A small servo drives a boring knife through one pair of gears. This note is about the gear on the servo's shaft.

Its mate has 56 teeth of module 1.5, 12 mm wide, 71.25 mm away. The servo is bolted to the front of a 15 mm plate, and the gears run behind it. The shaft is 14 mm with a 5 mm key. Its shoulder lies 4 mm inside the plate's front face, and its end, with an M5 thread, 15.5 mm behind the back face. The hole in the plate is 26 mm.

The mating teeth lie 4 to 16 mm behind the plate. The servo's four screws, on a 50 mm circle, have heads 2.75 mm high on that back face, and a fitter must be able to get at them. Peak torque is 3.8 N m, speed 2,150 rpm, in a closed housing. 20 a year.

Centre distance and mate leave only one tooth count: 2 × 71.25 / 1.5 − 56 = 39. The teeth are 12 mm wide, level with the mate's. At peak they carry 3.8 / 0.029 = 130 N, which is little. The gear is hobbed from 16MnCr5 and case-hardened for wear, and its bore is ground afterwards.

The teeth hide the servo's screws, so the gear has to come off easily. It slides over the key, and an end screw with a washer pulls it against the shaft's shoulder. For that it has a hub of 24 mm, which passes through the 26 mm hole and makes the gear 27 mm long. The shaft ends 0.5 mm inside the bore, so the washer bears on the gear.

Over the middle of the keyway the hub keeps 2.7 mm of wall, and at the keyway's corners, where it is thinnest, 2.4 mm. The teeth clear the screw heads by 1.25 mm.

CAD program (build123d, mm):

```python
"""Knife pinion. Comes off by its end screw, and so frees the servo's screws.

z = 0 is the teeth's rear face, 16 mm behind the plate's back face; z points to the servo.
"""

import math
from collections import namedtuple
from build123d import *

def cos(angle):
    return math.cos(math.radians(angle))


X = Vector(1, 0, 0)
Z = Vector(0, 0, 1)
ON_BASE = (Align.CENTER, Align.CENTER, Align.MIN)
HANGING = (Align.CENTER, Align.CENTER, Align.MAX)


def level(z, x=0, y=0, way=1):
    return Plane((x, y, z), x_dir=X, z_dir=Z * way)


LEAD_IN = 0.5
EASY = 0.02
KEYS = {12: (4, 1.8), 14: (5, 2.3), 24: (8, 3.3)}  # DIN 6885: shaft, key width, depth in the hub
KEYWAY_PLAY = 0.07  # a hub's keyway is D10, so that it slides over any h9 key
Motor = namedtuple("Motor", "square pilot circle m flange body brake encoder shaft reach")
WRIST_MOTOR = Motor(90, 80, 100, 6, 10, 110, 40, 32, 14, 45)
Gear = namedtuple("Gear", "module teeth width backlash", defaults=[0.15])
KNIFE_PINION = Gear(1.5, 39, 12)


def pitch_r(gear):
    return gear.module * gear.teeth / 2


def tip(gear):
    return pitch_r(gear) + gear.module


PLATE_T = 15
SERVO_SHOULDER = 4
KNIFE_PINION_HUB_D = 24
KNIFE_GEARS_X = -16


def holes(plane, points, d, depth):
    """Holes that go into the piece from a plane."""
    with Locations(*(plane * Pos(*p) for p in points)):
        Cylinder(d / 2, depth, align=HANGING, mode=Mode.SUBTRACT)


def bore(plane, d, depth, lead_in=LEAD_IN):
    """A seat at the plane's origin, with its lead-in."""
    holes(plane, [(0, 0)], d, depth)
    with Locations(plane.location):
        Cone(d / 2, d / 2 + lead_in, lead_in, align=HANGING, mode=Mode.SUBTRACT)


def keyway(shaft, plane, length):
    width, depth = KEYS[shaft]
    with Locations(plane.location):
        Box(shaft / 2 + depth, width + KEYWAY_PLAY, length, align=(Align.MIN, Align.CENTER, Align.MAX), mode=Mode.SUBTRACT)


def toothed(gear, root, top, thinner):
    """Involute teeth, 20 degrees, with a tooth on x; without the fillets that the hob leaves at their roots."""
    pitch = pitch_r(gear)

    def flank(r, k, side):
        roll = math.acos(min(pitch * cos(20) / r, 1))
        half = (math.pi * gear.module - 2 * thinner) / 4 / pitch + math.tan(math.radians(20)) - math.radians(20) - math.tan(roll) + roll
        a = 2 * math.pi * k / gear.teeth + side * half
        return (r * math.cos(a), r * math.sin(a))

    edges = []
    for k in range(gear.teeth):
        up, down = ([flank(r, k, side) for r in (root, pitch, top)] for side in (-1, 1))
        edges += [Edge.make_three_point_arc(*up), Edge.make_line(up[2], down[2]), Edge.make_three_point_arc(*down[::-1]), Edge.make_line(down[0], flank(root, k + 1, -1))]
    return Face(Wire(edges))


def teeth(gear):
    extrude(toothed(gear, pitch_r(gear) - 1.25 * gear.module, tip(gear), gear.backlash), gear.width, dir=Z)


g, length = KNIFE_PINION, PLATE_T - SERVO_SHOULDER - KNIFE_GEARS_X
with BuildPart() as part:
    teeth(g)
    Cylinder(KNIFE_PINION_HUB_D / 2, length, align=ON_BASE)
    bore(level(length), WRIST_MOTOR.shaft + EASY, length)
    keyway(WRIST_MOTOR.shaft, level(length), length)

result = part.part
```
